A steel post 32 mm in diameter stands beside the cabinet of a gait trainer, its axis 110 mm from the cabinet's wall. Two split clamps, one low and one high, hold it there, and this part is the rear half of such a clamp. The wall is 5 mm aluminium with three 6.6 mm holes, 48 mm apart in height and 32 mm behind the post's axis, screwed from inside. The front half brings three M5 screws, 21.5 mm from the post's axis on the side away from the wall, at mid-height and 50 mm above and below. When a user falls into the harness, the post pushes fore and aft with up to 600 N. The post must be removable. Indoor use; 80 pieces a year.

The half has to grip a round post, reach 110 mm and end in a face on the wall. Milling from 6061 does all three without tooling. A ball mill cuts the 32 mm seat.

The body is 120 mm high, so the outer M5 screws at ±50 mm fit, and 22 mm deep, which leaves 6 mm behind the seat. Each half stops 0.5 mm short of the post's middle plane, so the screws close on the post and not on each other. M5 threads in this half save nuts. Only the outer side needs such screws, because the wall's screws hold the inner end.

A window of 68 × 84 mm removes idle metal and leaves two struts 18 mm high. If this half alone takes the fall, they bend to 600 × 80 / 2770 mm³ = 17 MPa. The end flange is 10 mm thick and 42 mm deep, for the M6 threads at 32 mm.

CAD program (FreeCAD, mm):

```python
"""Rear post bracket."""

import FreeCAD as App
import Part
from FreeCAD import Vector

CORE = {3: 2.5, 4: 3.3, 5: 4.2, 6: 5.0, 8: 6.8, 10: 8.5, 12: 10.2}
CABINET_W = 380
PIPE_D, POST_X = 32, 300
BRACKET_H = 120
BRACKET_T = 22
BRACKET_OUT = 28
BRACKET_FLANGE, BRACKET_FLANGE_T, BRACKET_BOLT_Y, BRACKET_BOLT_PITCH = 42, 10, 32, 48
BRACKET_L = POST_X - CABINET_W / 2
WINDOW_AT, WINDOW_W, WINDOW_H, WINDOW_R = 58, 68, 84, 12
PINCH_X, PINCH_PITCH, SPLIT = 21.5, 50, 0.5
BRACKET_SPOT = (15, CORE[5], 2)  # a blind hole in the end of the rear half: from the split, across, deep


def block(xs, ys, zs):
    return Part.makeBox(xs[1] - xs[0], ys[1] - ys[0], zs[1] - zs[0], Vector(xs[0], ys[0], zs[0]))


def upright_edges(shape):
    return [e for e in shape.Edges if e.BoundBox.XLength < 1e-3 and e.BoundBox.YLength < 1e-3]


def drill(shape, places, direction, d, depth):
    return shape.cut([Part.makeCylinder(d / 2, depth, p, direction) for p in places])


def pocket(x, y, w, h, radius, floor, top):
    window = block((x - w / 2, x + w / 2), (y - h / 2, y + h / 2), (floor, top))
    return window.makeFillet(radius, upright_edges(window))


def post_bracket(pinch_hole):
    """One half: the post along Y, the cabinet toward +X."""
    half = block((-BRACKET_OUT, BRACKET_L), (-BRACKET_H / 2, BRACKET_H / 2), (SPLIT, BRACKET_T))
    half = half.makeFillet(3, [e for e in upright_edges(half) if e.CenterOfMass.x < 0])
    flange = block((BRACKET_L - BRACKET_FLANGE_T, BRACKET_L), (-BRACKET_H / 2, BRACKET_H / 2), (SPLIT, BRACKET_FLANGE))
    half = half.fuse(flange).removeSplitter()
    half = half.cut(pocket(WINDOW_AT, 0, WINDOW_W, WINDOW_H, WINDOW_R, 0, BRACKET_T))
    half = half.cut(Part.makeCylinder(PIPE_D / 2, BRACKET_H, Vector(0, -BRACKET_H / 2, 0), Vector(0, 1, 0)))
    half = drill(half, [Vector(-PINCH_X, k * PINCH_PITCH, BRACKET_T) for k in (-1, 0, 1)],
                 Vector(0, 0, -1), pinch_hole, BRACKET_T)
    half = drill(half, [Vector(BRACKET_L, k * BRACKET_BOLT_PITCH, BRACKET_BOLT_Y) for k in (-1, 0, 1)],
                 Vector(-1, 0, 0), 6, BRACKET_FLANGE_T)
    return half


half = post_bracket(CORE[5])
half = drill(half, [Vector(-PINCH_X, k * PINCH_PITCH, SPLIT) for k in (-1, 0, 1)], Vector(0, 0, 1), 5, 15)
half = drill(half, [Vector(-BRACKET_OUT, 0, BRACKET_SPOT[0])], Vector(1, 0, 0), *BRACKET_SPOT[1:])

result = half.removeSplitter()
Part.show(result)
```
